Two chains pull a pusher across a table, and one cross shaft has to drive both at the same pace. Please design that shaft for our bought parts, all with a 25 mm bore; sprockets and gear motor take 8 x 7 mm keys, and each sprocket's keyway is in line with a tooth.

Distances run from the outer face of the table's front beam, positive toward the rear. A flange bearing sits outside that face and reaches to -36 mm. The sprockets' chain planes are at 95 and 1,095 mm; each hub points to the table's middle, so that sprocket and hub are 27 mm long and centred at 104 and 1,086 mm. The gear motor is flanged on at 1,190 mm, and its hollow output ends at 1,340 mm. That end of the shaft has no other bearing.

The motor gives 96 Nm, and 144 Nm at peak. Each chain then pulls 1.7 kN sideways. The pusher reverses twice for every layer, about once a minute. A layer weighs 150 kg, and each stroke turns the shaft nearly six times. Thirty shafts a year.

All the bores are 25 mm, so 25 mm bright bar fits without turning. The rear chain's 1.7 kN acts 170 mm from the gear motor's middle, which makes about 270 Nm and 175 MPa in bending. The peak torque of 144 Nm adds 47 MPa of shear. The load reverses, so I choose C45 over mild steel.

At 25 mm, the shaft doesn't bear the peak torque for long. The bending reverses with every turn, and the rear sprocket's keyway, which ends right at the chain plane, about doubles it to 350 MPa; C45 bar endures some 230 MPa. The bores allow no thicker shaft, so I ask the controls' designer to limit the motor's inverter to 60 Nm at the gear motor's output, five eighths of the rated 96 Nm. This must be set on every machine before the pusher first runs. That leaves 73 MPa in bending, about 146 MPa at the keyway. With 20 MPa of shear, doubled too, it comes to some 160 MPa, which the shaft endures. The two chains still push with 1.4 kN, nearly the layer's own weight.

The shaft is 1,378 mm long. It stands 2 mm out of the front bearing and ends flush with the hollow output.

Three closed keyways, 8 mm wide and 4 mm deep, lie on one line. Two are 22 mm long, under the sprockets, which are 27 mm long. The third is 80 mm long and centred at 1,270 mm, inside the gear motor. With all three in line, both sprockets start with the same tooth position and the pusher stays square. The bar is sawn, its ends get 0.5 mm chamfers for the bearing and sprockets, and the keyways are milled.

The part in FreeCAD (millimetres):

```python
"""Layer shaft. z runs from its front end, 38 mm outside the front beam's outer face; that face is at y = 425 in the sizes below."""

import FreeCAD as App
import Part
from FreeCAD import Vector

SIDES = (1, -1)
REAR = SIDES[1]
MID = 1020  # y of the line along which the layer travels
KEYS = {18: (6, 6, 3.5), 25: (8, 7, 4), 35: (10, 8, 5), 50: (14, 9, 5.5)}  # DIN 6885 by shaft: width, height, depth in the shaft
LEAD_IN = 0.5
SMALL_BEARING = (25, 95, 70, 14, 36, 38, 10)
PUSH_ANCHOR = (36, 60, 32, 24)
DRIVE_D = 25
TABLE_Y = 425
ARM_T = 10
LAYER_ARM_Y = 491
LAYER_CHAIN_Y = LAYER_ARM_Y + ARM_T / 2 + PUSH_ANCHOR[3]
WORM_63 = (63, 72, 104, 150, 280, 146, 116, 25)


def across(side, y):
    """The y of a front part's twin on the given side."""
    return MID - side * (MID - y)


def extent(pair):
    return pair[1] - pair[0]


def shaft_keyway(d, length, z):
    """A closed keyway on the +x side of a shaft along z."""
    width, _, depth = KEYS[d]
    x = d / 2 - depth
    r = width / 2
    low = z - length / 2 + r
    high = z + length / 2 - r
    outline = Part.Wire([
        Part.LineSegment(Vector(x, r, low), Vector(x, r, high)).toShape(),
        Part.Arc(Vector(x, r, high), Vector(x, 0, high + r), Vector(x, -r, high)).toShape(),
        Part.LineSegment(Vector(x, -r, high), Vector(x, -r, low)).toShape(),
        Part.Arc(Vector(x, -r, low), Vector(x, 0, low - r), Vector(x, r, low)).toShape(),
    ])
    return Part.Face(outline).extrude(Vector(d / 2, 0, 0))


def worm_points(size):
    """The top of the terminal box and the back of the gearbox, in the motor's own axes."""
    centres, half, width, d, length = size[:5]
    return Vector(half + length * 0.08 + d * 0.35, centres, 30 + width / 2 + d * 0.8), 30 + width


LAYER_SHAFT_Y = (TABLE_Y - SMALL_BEARING[4] - 2, across(REAR, TABLE_Y) + worm_points(WORM_63)[1] + 16)
LAYER_KEYS = [(22, across(side, LAYER_CHAIN_Y + 9)) for side in SIDES] + [(80, across(REAR, TABLE_Y) + 80)]  # the rear sprocket's keyway needs the motor's inverter limited to 60 Nm at the output
d = DRIVE_D
length = extent(LAYER_SHAFT_Y)
keys = [(size, y - LAYER_SHAFT_Y[0]) for size, y in LAYER_KEYS]

shaft = Part.makeCylinder(d / 2, length)
shaft = shaft.makeChamfer(LEAD_IN, [e for e in shaft.Edges if isinstance(e.Curve, Part.Circle)])
for size, z in keys:
    shaft = shaft.cut(shaft_keyway(d, size, z))

result = shaft
Part.show(result)
```
